A motor's speed sensor and its position board have to be turned together by up to 8 degrees each way, then clamped for good in a place that gets hot. The carrier rests on three posts with M4 threads at 39.5 mm radius, at 30, 150 and 270 degrees; their tops are the datum. Just below them is a 68 mm pilot seat, 4 mm deep. The sensor's tooth stack, 62 mm across and 10 mm long, starts at 3 mm; it has a notch 3 mm wide and 1.5 mm deep at the top, and its insulated windings fill the middle out to 27.7 mm radius. An 82 mm board sits at 22.5 mm on three M3 screws at 36.5 mm radius, at 90, 210 and 330 degrees. Yearly need: 5,000.

Plastic would creep under hot clamp screws and let the timing drift, so this is an aluminium die casting. Its fits are loose enough to use as cast, and only three threads are cut.

The body is a ring with a wall of 2.2 to 2.7 mm. A ledge with an opening of 28 mm radius supports the stack's rim and clears the windings. A rib 2.8 mm wide enters the notch, which fixes the teeth relative to the board. Below the datum the ring continues for 3 mm as a pilot of 67.7 mm, so the carrier turns about the shaft.

Three ears, 3 mm thick, lie on the posts. Their slots are 4.5 mm wide and curve over 16 degrees, which gives the 8 degrees each way. Three bosses rise to 22.5 mm for the board. They are cored from below to avoid thick metal, and tapped M3 for 7.5 mm from above.

CAD program (OpenSCAD, mm):

```openscad
// Sensor carrier. Aluminium, so that the clamp screws keep their force in the heat.

$fn = 192;
eps = 0.01;

REAR_X = 249;
INNER_DRAFT = 1.5;
POCKET_DRAFT = 3;
LEAD_IN = 0.5;
SHEET_T = 0.5;
POST_R = 39.5;
POST_H = 20;
POST_ANGLES = [30, 150, 270];
TACHO_SHEETS = 20;
TACHO_L = TACHO_SHEETS * SHEET_T;
TACHO_D = 62;
TACHO_TURN = 90;
TACHO_NOTCH_W = 3;
TACHO_NOTCH_R = 29.5;
TACHO_RIB_PLAY = 0.2;
PILOT_D = 68;
PILOT_L = 3;
PILOT_PLAY = 0.3;
TACHO_PLAY = 0.2;
CARRIER_T = 3;
CARRIER_WALL = 2.5;
CARRIER_LEDGE_R = 28;
CARRIER_EAR_R = 46;
CARRIER_EAR_ARC = 34;
CARRIER_GATE_FLAT = 0.5;
TIMING_SLOT_W = 4.5;
TIMING_ARC = 16;
BOARD_X = 291.5;
BOARD_SCREW_R = 36.5;
BOARD_BOSS_D = 7;
BOARD_THREAD = 3;
BOARD_PITCH = 0.5;
BOARD_TAP = 7.5;
BOARD_ANGLES = [90, 210, 330];
CARRIER_X = REAR_X + POST_H;
BOSS_H = BOARD_X - CARRIER_X;

function lean(length, degrees) = length * tan(degrees);

top = CARRIER_T + TACHO_L;
seat_r = (TACHO_D + TACHO_PLAY) / 2;
pilot_r = (PILOT_D - PILOT_PLAY) / 2;
mouth_r = seat_r + lean(TACHO_L, INNER_DRAFT);
slope = lean(CARRIER_T, POCKET_DRAFT);

// Depth at full diameter under a blind thread.
function drill_depth(pitch, tapped) = tapped + 2 * pitch;

// A blind thread over its tap drill, to be sunk from a face.
module tapped_hole(d, pitch, tapped) {
    core = (d - pitch) / 2;
    depth = drill_depth(pitch, tapped);
    rotate_extrude()
        polygon([
            [0, eps], [d / 2, eps], [d / 2, -tapped], [core, -tapped],
            [core, -depth], [0, -depth - lean(core, 20)]
        ]);
}

module ring() {
    fillet_r = 1;
    inner_r = pilot_r - CARRIER_WALL;
    fillet_x = inner_r - fillet_r * (1 - sin(POCKET_DRAFT)) / cos(POCKET_DRAFT);
    rotate_extrude()
        polygon(concat(
            [
                [inner_r + slope, -PILOT_L],
                [pilot_r - LEAD_IN, -PILOT_L],
                [pilot_r - slope / 2, LEAD_IN - PILOT_L],
                [pilot_r, 0],
                [pilot_r - 0.25, top],
                [mouth_r + LEAD_IN, top],
                [mouth_r, top - LEAD_IN],
                [seat_r, CARRIER_T],
                [CARRIER_LEDGE_R + slope, CARRIER_T],
                [CARRIER_LEDGE_R, 0]
            ],
            [
                for (i = [0:16])
                    let (a = 90 - i * (90 - POCKET_DRAFT) / 16)
                        [fillet_x + fillet_r * cos(a), fillet_r * (sin(a) - 1)]
            ]
        ));
}

// Rib for the notch of the tachogenerator's stack
module rib() {
    r = 0.6;
    h = TACHO_L - 2 * LEAD_IN;
    length = CARRIER_WALL + 1;
    width = TACHO_NOTCH_W - TACHO_RIB_PLAY;
    rotate([0, 0, TACHO_TURN])
        translate([TACHO_NOTCH_R + TACHO_RIB_PLAY, 0, CARRIER_T])
            hull()
                for (x = [r, length - r], y = [r - width / 2, width / 2 - r])
                    translate([x, y, 0])
                        cylinder(h = h, r1 = r, r2 = r - lean(h, INNER_DRAFT));
}

module ear() {
    r = 3;
    outer = CARRIER_EAR_R - r;
    inner = pilot_r - 1;
    outer_a = CARRIER_EAR_ARC / 2 - asin(r / outer);
    inner_a = CARRIER_EAR_ARC / 2 - asin(r / inner);
    hull() {
        for (i = [-8:8])
            rotate([0, 0, outer_a * i / 8])
                translate([outer, 0, 0])
                    cylinder(h = CARRIER_T, r1 = r, r2 = r - slope);
        // The root lies inside the ring's ledge
        for (a = [-inner_a, inner_a])
            rotate([0, 0, a])
                translate([inner, 0, 0])
                    cylinder(h = CARRIER_T, r1 = r, r2 = r - slope);
    }
}

// Slot in which the sensor is timed
module timing_slot() {
    r1 = TIMING_SLOT_W / 2 - lean(eps, POCKET_DRAFT);
    r2 = TIMING_SLOT_W / 2 + lean(CARRIER_T + eps, POCKET_DRAFT);
    rotate([0, 0, -TIMING_ARC / 2])
        rotate_extrude(angle = TIMING_ARC)
            polygon([
                [POST_R - r1, -eps], [POST_R + r1, -eps],
                [POST_R + r2, CARRIER_T + eps], [POST_R - r2, CARRIER_T + eps]
            ]);
    for (a = [-TIMING_ARC / 2, TIMING_ARC / 2])
        rotate([0, 0, a])
            translate([POST_R, 0, -eps])
                cylinder(h = CARRIER_T + 2 * eps, r1 = r1, r2 = r2);
}

// Ears with the slots in which the sensor is timed
module ears() {
    difference() {
        for (a = POST_ANGLES)
            rotate([0, 0, a])
                difference() {
                    ear();
                    timing_slot();
                }
        translate([-CARRIER_EAR_R, -CARRIER_EAR_R - 1, -1])
            cube([2 * CARRIER_EAR_R, 1 + CARRIER_GATE_FLAT, CARRIER_T + 2]);
    }
}

module at_board_screws() {
    for (a = BOARD_ANGLES)
        rotate([0, 0, a])
            translate([BOARD_SCREW_R, 0, 0])
                children();
}

difference() {
    union() {
        ring();
        rib();
        ears();
        at_board_screws()
            cylinder(h = BOSS_H, r1 = BOARD_BOSS_D / 2 + 0.4, r2 = BOARD_BOSS_D / 2 - 0.1);
    }
    // Cored bosses for the Hall board
    at_board_screws() {
        translate([0, 0, -eps])
            cylinder(h = BOSS_H / 2 + eps, r1 = 2 + lean(eps, INNER_DRAFT), r2 = 2 - lean(BOSS_H / 2, INNER_DRAFT));
        translate([0, 0, BOSS_H])
            tapped_hole(BOARD_THREAD, BOARD_PITCH, BOARD_TAP);
    }
}
```
